This shaft carries a robot's hand and turns it in the forearm. Heights are measured up from the palm's top face.

- Palm: 38 mm across, with four 2.9 mm tapping screws on a 23 mm circle at 45°, driven from above.
- Two 6900 bearings (bore 10 mm, inner ring 13.8 mm outside) at 24 to 30 and 68 to 74 mm.
- Drive gear on top of the upper bearing, 74 to 89.5 mm, with a 10 mm bore and a flat 4.5 mm from the axis. The shaft must hold it, and so the hand, in place.
- A fixed 6 mm dowel, 21 mm from the axis, hangs down to 5.5 mm. It must stop the hand just past ±80°.
- The forearm's shell has a floor at 1 to 4 mm, with a 35 mm hole for the shaft. Its two halves close round the shaft afterwards.
- A 3.5 mm lead runs up the middle.
- Loads: 2.5 N m from the drive; 7.5 N m when a visitor twists the hand against its stop.
- Indoors; four a year.

A visitor's 7.5 N m should reach the stop without passing through the slender part. The stop is therefore in the flange at the palm: a notch on 21 mm radius, 8 mm wide, whose ends meet the dowel about 3° past 80°. The force is 7.5 / 0.021 = 357 N, on a rim 4 mm thick and 46 mm across. The stem is then twisted only by the drive's 2.5 N m: 2,500 / 171 mm³ = 15 MPa, and a little more at the flat. But the dowel pushes on one side and the bearings push back, so the visitor also bends the stem. From the dowel's contact, at about 7.25 mm, to the middle of the lower bearing is 19.75 mm: 357 × 19.75 / 85.5 mm³ = 82 MPa. C45 yields at about 300 MPa, so the stem holds.

The stem is 10 mm with a 6 mm bore, which passes the lead with room to twist. A 13.5 mm shoulder at 24 mm bears on the lower bearing's inner ring alone. At the top, a flat drives the gear, and a groove at 89.6 mm takes a circlip that hangs the hand from the gear and upper bearing.

C45 bar is drilled from both ends, because the bore is 92 mm long, and turned between chuck and centre to keep both bearing seats true. Flat and notch are milled.

CAD program (FreeCAD, mm):

```python
"""Wrist shaft."""

import math
import FreeCAD as App
import Part
from FreeCAD import Vector

Z = Vector(0, 0, 1)
CLEAR = {2: 2.4, 3: 3.4, 4: 4.5, 5: 5.5, 6: 6.6, 8: 9, 10: 11}
EDGE = 0.4  # chamfer on turned edges
FOREARM = 236
WRIST_BLOCK_Z = -212
WRIST_BLOCK_H = 50
WRIST_SHAFT, WRIST_PCD, WRIST_FLANGE_T = ([(32, 5), (46, 4), (15, 13), (13.5, 2), (10, 65.6), (9.6, 1.1), (10, 1.5)], [(6, 92.2)]), 23, 9
WRIST_RANGE = (-80, 80)
WRIST_STOP_R = 21
WRIST_NOTCH = 8
WRIST_FLAT = 4.5


def polar(r, angle):
    return r * math.cos(math.radians(angle)), r * math.sin(math.radians(angle))


def circle_of(pcd, count, start=0):
    return [polar(pcd / 2, start + k * 360 / count) for k in range(count)]


def block(xs, ys, zs):
    """A box between two values on each axis; a single number is a size about the middle."""
    spans = [sorted(s) if isinstance(s, tuple) else (-s / 2, s / 2) for s in (xs, ys, zs)]
    return Part.makeBox(*(b - a for a, b in spans), Vector(*(a for a, b in spans)))


def holes(points, d, depth):
    """Through a plate that lies on z = 0."""
    return [Part.makeCylinder(d / 2, 2 * depth + 2, Vector(x, y, -depth - 1)) for x, y in points]


def arc_outline(r, start, end, width):
    """A slot round the origin between two angles."""
    middle, inner, outer = (start + end) / 2, r - width / 2, r + width / 2

    def cap(angle, way):
        return Vector(*polar(r, angle)) + Vector(*polar(width / 2, angle + way * 90))

    a, b = Vector(*polar(outer, start)), Vector(*polar(outer, end))
    c, d = Vector(*polar(inner, end)), Vector(*polar(inner, start))
    arcs = [
        Part.Arc(a, Vector(*polar(outer, middle)), b),
        Part.Arc(b, cap(end, 1), c),
        Part.Arc(c, Vector(*polar(inner, middle)), d),
        Part.Arc(d, cap(start, -1), a),
    ]
    return Part.Face(Part.Wire([arc.toShape() for arc in arcs]))


def arc_slot(r, start, end, width, span):
    slot = arc_outline(r, start, end, width)
    return slot.translated(Z * span[0]).extrude(Z * (span[1] - span[0]))


def spun(points):
    """An outline of (radius, z) turned about z."""
    outline = Part.makePolygon([Vector(r, 0, z) for r, z in points + points[:1]])
    return Part.Face(outline).revolve(Vector(0, 0, 0), Z, 360)


def length_of(steps):
    return sum(length for _, length in steps[0])


def contour(steps, inside=False):
    """(radius, z) along a stepped shaft or bore, with its outward edges chamfered; those of steps up to 0.8 deep stay square."""
    points, z, sign = [], 0, -1 if inside else 1
    for k, (d, length) in enumerate(steps):
        for j, at, way in ((k - 1, z, 1), (k + 1, z + length, -1)):
            drop = sign * (d - steps[j][0]) / 2 * (not inside or d > 12) if 0 <= j < len(steps) else 9
            pair = [(d / 2 - sign * EDGE, at), (d / 2, at + way * EDGE)] if drop > 2 * EDGE else [(d / 2, at)]
            points += pair[::way]
        z += length
    return points


WRIST_FLAT_Z, WRIST_NOTCH_ENDS = WRIST_BLOCK_Z + WRIST_BLOCK_H + FOREARM - 0.5, [180 + a for a in WRIST_RANGE]


def make_wrist_shaft():
    outside, inside = WRIST_SHAFT
    length = length_of(WRIST_SHAFT)
    points = contour(outside)

    # the flange is the first seven points; its seam is turned into the notch
    flange = spun(points[:7] + [(0, WRIST_FLANGE_T), (0, 0)]).rotated(Vector(0, 0, 0), Z, 180)
    flange = flange.cut(arc_slot(WRIST_STOP_R, *WRIST_NOTCH_ENDS, WRIST_NOTCH, (0, WRIST_FLANGE_T)))

    # the seam of the stem lies on the side of the flat
    stem = spun(points[7:] + [(0, length), (0, WRIST_FLANGE_T)])
    stem = stem.cut(block((WRIST_FLAT, 6), 10, (WRIST_FLAT_Z, length + 1)))

    bore = spun(contour(inside, True) + [(0, length), (0, 0)])
    shaft = flange.fuse(stem).cut(bore)
    for hole in holes(circle_of(WRIST_PCD, 4, 45), CLEAR[3], WRIST_FLANGE_T):
        shaft = shaft.cut(hole)
    return shaft


result = make_wrist_shaft()
Part.show(result)
```
